This guard encloses the cable connections behind a robot's base and carries its sockets; x runs forward from the vertical axis, z up from the mounting face. It stands on the foot at z = 26, which has two M10 threads at x = −285, y = ±105, meets a drum of 260 mm radius, stays under a stop block at z = 327, and lets through a pillar centred at x = −329, 38 × 130 mm at the foot and drafted to 27.5 × 119.5 mm under the roof, and a 25 mm thick lever at x = −296 that tips sideways over 164 mm at roof height before it presses into a 36 mm pad at either end. On the back it holds a power socket (hood 120 mm high, 43 mm wide, four M4 threads at 138 × 32 mm) at y = 100, z = 150 and a 20 mm data socket (four M3 screws on a 22.6 mm square) at y = −90, z = 250, and on the side at y = −150 a 148 × 160 mm sealed box at x = −292, z = 209 with four M4 screws at 112 × 104 mm about its middle and an 84 × 34 mm cable window 52 mm below it; 1,500 a year, in an oily hall.

The lever needs an open roof, so this cannot be a sealed box. The sockets and the side box must seal themselves, and the housing is a guard that may drain at its foot.

I fold it from one blank of 4 mm steel DC01 into a tray: back, two sides, roof and floor, open toward the drum. The thickness gives an M4 thread 5.7 turns, so the side box and the data socket screw straight into the wall without nuts. Threads are cut in a jig after folding.

The back stands at x = −368, the sides at y = ±150, and the roof ends at z = 326, 1 mm under the block. The front edges of roof and floor follow the drum with 0.5 mm of gap. Floor and roof are notched from the drum side, so the housing slides in past the pillar. The roof notch is 240 mm wide, so the lever clears it over the pads' whole length. Two M10 screws through the floor hold it to the foot. Toothed contact washers under their heads cut through the paint and earth the housing, which carries the motors' power socket; plain washers won't do.

The model, in CadQuery:

```python
"""Junction housing. An open guard that drains at its foot; the sockets and the resolver box on it are each sealed."""

import cadquery as cq

CLEARANCE = {3: 3.4, 4: 4.5, 5: 5.5, 6: 6.6, 8: 9, 10: 11, 12: 13.5, 20: 22}


def astern(x, y=0, z=0):
    return cq.Plane((x, y, z), (0, 0, 1), (-1, 0, 0))


def near(y, x=0, z=0):
    return cq.Plane((x, y, z), (1, 0, 0), (0, -1, 0))


def above(z, x=0, y=0):
    return cq.Plane((x, y, z), (1, 0, 0), (0, 0, 1))


FOOT = 26
SHEET = 2
DRUM_R = 258
BEND_R = 4
HOUSING_BACK, HOUSING_HALF, HOUSING_TOP, HOUSING_DEPTH, HOUSING_T = -368, 150, 326, 149, 4
BOX_X = -292
BOX_Z = 209
BOX_PLACE = near(-HOUSING_HALF, BOX_X, BOX_Z)
WINDOW, WINDOW_Y = (84, 34), -52
POWER_PLACE = astern(HOUSING_BACK + HOUSING_T, 100, 150)  # the socket comes on the cable set, and is put through the wall from inside
POWER_HOOD = (120, 43, 32)
POWER_WINDOW = (POWER_HOOD[0] + 2, POWER_HOOD[1] + 2)
DATA_PLACE, DATA_HOLE = astern(HOUSING_BACK, -90, 250), 20  # M23
STOP_R = 296
DOG_SLOT, STOP_PAD = (32, 164), (28, 36, 34)  # between the pads
STOP_SLOT = (DOG_SLOT[0], DOG_SLOT[1] + 2 * STOP_PAD[1])
DOG_WAY = (DOG_SLOT[0], STOP_SLOT[1] + 4)  # in the sheet under the block: the dog clears it over the pads' whole length
PILLAR = (38, 130)
PILLAR_X = -329

wall, bend, front, gap = HOUSING_T, BEND_R + HOUSING_T, HOUSING_BACK + HOUSING_DEPTH, 0.4
ears = (HOUSING_BACK + bend + 2, front)
height = HOUSING_TOP - FOOT
mid_z = (HOUSING_TOP + FOOT) / 2


def oblong(size, radius):
    return cq.Sketch().rect(*size).vertices().fillet(radius)


def folded(plane, across, width):
    """Sheet bent at right angles into a channel that is open toward the drum."""
    middle = cq.Workplane(plane, origin=((HOUSING_BACK + front) / 2, 0, mid_z))
    outside = cq.Sketch().rect(HOUSING_DEPTH, across).vertices("<X").fillet(bend)
    inside = cq.Sketch().rect(HOUSING_DEPTH - wall, across - 2 * wall).vertices("<X").fillet(BEND_R)
    hollow = middle.center(wall / 2, 0).placeSketch(inside).extrude(width / 2, both=True)
    return (
        cq.Workplane(plane, origin=((HOUSING_BACK + front) / 2, 0, mid_z))
        .placeSketch(outside)
        .extrude(width / 2, both=True)
        .cut(hollow)
    )


housing = folded("XY", 2 * HOUSING_HALF, height - 2 * bend).union(
    folded("XZ", height, 2 * (HOUSING_HALF - bend))
)
ear_length, ear_x = ears[1] - ears[0], (ears[0] + ears[1]) / 2
for side in (-1, 1):
    housing = housing.union(
        cq.Workplane("XY")
        .box(ear_length, wall, height)
        .translate((ear_x, side * (HOUSING_HALF - wall / 2), mid_z))
    )
    housing = housing.union(
        cq.Workplane("XY")
        .box(ear_length, 2 * (HOUSING_HALF - wall - gap), wall)
        .translate((ear_x, 0, mid_z + side * (height - wall) / 2))
    )
housing = housing.cut(cq.Workplane("XY").circle(DRUM_R + SHEET + 0.5).extrude(HOUSING_TOP + 1))

pillar, roof = (PILLAR[0] + 4, PILLAR[1] + 6), HOUSING_TOP - wall
for x, (depth, width), z in ((PILLAR_X, pillar, FOOT), (PILLAR_X, PILLAR, roof), (-STOP_R, DOG_WAY, roof)):  # notches, open toward the drum
    housing = housing.cut(
        cq.Workplane(above(z, x + 40)).placeSketch(oblong((depth + 80, width), wall)).extrude(wall)
    )

# resolver box: window and tapped holes
housing = housing.cut(
    cq.Workplane(BOX_PLACE).center(0, WINDOW_Y).placeSketch(oblong(WINDOW, 12)).extrude(-wall)
)
housing = housing.cut(cq.Workplane(BOX_PLACE).rarray(112, 104, 2, 2).circle(4 / 2).extrude(-wall))

# power socket
housing = housing.cut(cq.Workplane(POWER_PLACE).placeSketch(oblong(POWER_WINDOW, 4)).extrude(wall))
housing = housing.cut(
    cq.Workplane(POWER_PLACE).rarray(138, 32, 2, 2).circle(CLEARANCE[4] / 2).extrude(wall)
)

# data socket
housing = housing.cut(cq.Workplane(DATA_PLACE).circle((DATA_HOLE + 0.4) / 2).extrude(-wall))
housing = housing.cut(cq.Workplane(DATA_PLACE).rarray(22.6, 22.6, 2, 2).circle(3 / 2).extrude(-wall))

# housing screws, through the foot
housing = housing.cut(
    cq.Workplane(above(FOOT, -285))
    .pushPoints([(0, -105), (0, 105)])
    .circle(CLEARANCE[10] / 2)
    .extrude(wall)
)

result = housing
```
